The ball screw of a rod cylinder is driven by a toothed belt, and needs its pulley. 400 a year.

Positions run from the face of the locknut, on which the pulley seats:
- Shaft: 19.98 mm across up to 24 mm, then M16 x 1.5, ending at 37 mm. The cover is at 39 mm.
- Key: 6 mm wide, 20 mm long with round ends, centred at 12.5 mm, standing 2.5 mm out of the shaft.
- Fixing: a thin M16 nut, 24 mm across flats and 8 mm high, on a 30 mm washer 3 mm thick. A socket must get to it.
- Belt: HTD 5M, 30 mm wide and 430 mm long, with its middle at 19 mm. The other pulley is 130 mm away, turns at the same speed and has flanges.
- The locknut is 44 mm across; the belt must not rub on it.
- Torque 20.5 Nm, reversing, at 600 rpm.

Equal speeds, a 430 mm belt and 130 mm centres leave (430 − 260) / 5 = 34 teeth. The pulley is cut from toothed aluminium bar, so no teeth are machined here: it is turned to length, bored, and the keyway broached.

The toothed part is 32 mm wide for a 30 mm belt. It has no flanges, since the other pulley's guide the belt. A 34 mm hub, 3 mm long, seats on the locknut and keeps teeth and belt clear of it.

The 20 mm bore is 25 mm long, so the washer presses on the pulley and not on the shaft. Behind it a 38 mm recess holds washer and nut with room for a socket. The pulley ends at 35 mm, 4 mm short of the cover. About 5 mm of metal remain between recess and tooth roots.

The key presses with 20.5 Nm / 10 mm = 2,050 N on 2.5 × 14 mm, or 59 MPa, which 6061-T6 bears.

The model, in CadQuery:

```python
"""Screw pulley."""

from math import pi
import cadquery as cq

EDGE = 0.5
X_BLOCK = 360
JOURNAL_D = 25
THRUST_BEARING = (JOURNAL_D, 62, 17)  # a matched pair, back to back
BEARING_SEAT_Z = 17
X_BEARINGS = X_BLOCK + BEARING_SEAT_Z
X_LOCKNUT = X_BEARINGS + 2 * THRUST_BEARING[2]
LOCKNUT_L = 20
SEAT_D = 20
KEY_W = 6
KEY_ROOM = 2.8
BELT_PITCH = 5
PULLEY_TEETH = 34
PULLEY_W = 32
PULLEY_D = BELT_PITCH * PULLEY_TEETH / pi - 1.14
TOOTH_CIRCLE = PULLEY_D - 1.2
GAP_R = 1.6
X_TEETH = 434
X_SCREW_PULLEY = X_LOCKNUT + LOCKNUT_L
HUB_D = 34
SCREW_PULLEY_SEAT = 25
OVER_TEETH = 56
SCREW_HUB_L = X_TEETH - X_SCREW_PULLEY
RECESS_D = 38
LENGTH = SCREW_HUB_L + PULLEY_W


def pulley_bar():
    return (
        cq.Workplane("XY")
        .circle(PULLEY_D / 2)
        .extrude(2 * PULLEY_W)
        .polarArray(TOOTH_CIRCLE / 2, 0, 360, PULLEY_TEETH)
        .circle(GAP_R)
        .cutBlind(2 * PULLEY_W)
        .edges("|Z")
        .fillet(0.45)
    )


def turned():
    """The hub, the room for the teeth and the stepped bore, with a lead-in on each edge that faces an end."""
    return (
        cq.Workplane("XZ")
        .polyline([
            (HUB_D / 2 - EDGE, 0),
            (HUB_D / 2, EDGE),
            (HUB_D / 2, SCREW_HUB_L),
            (OVER_TEETH / 2, SCREW_HUB_L),
            (OVER_TEETH / 2, LENGTH),
            (RECESS_D / 2 + EDGE, LENGTH),
            (RECESS_D / 2, LENGTH - EDGE),
            (RECESS_D / 2, SCREW_PULLEY_SEAT),
            (SEAT_D / 2 + EDGE, SCREW_PULLEY_SEAT),
            (SEAT_D / 2, SCREW_PULLEY_SEAT - EDGE),
            (SEAT_D / 2, EDGE),
            (SEAT_D / 2 + EDGE, 0),
        ])
        .close()
        .revolve(360, (0, 0, 0), (0, 1, 0))
    )


def keyway(bore):
    return (
        cq.Workplane("XY")
        .rect(KEY_W, bore / 2 + KEY_ROOM, centered=(True, False))
        .extrude(2 * PULLEY_W)
    )


result = pulley_bar().intersect(turned()).cut(keyway(SEAT_D))
```
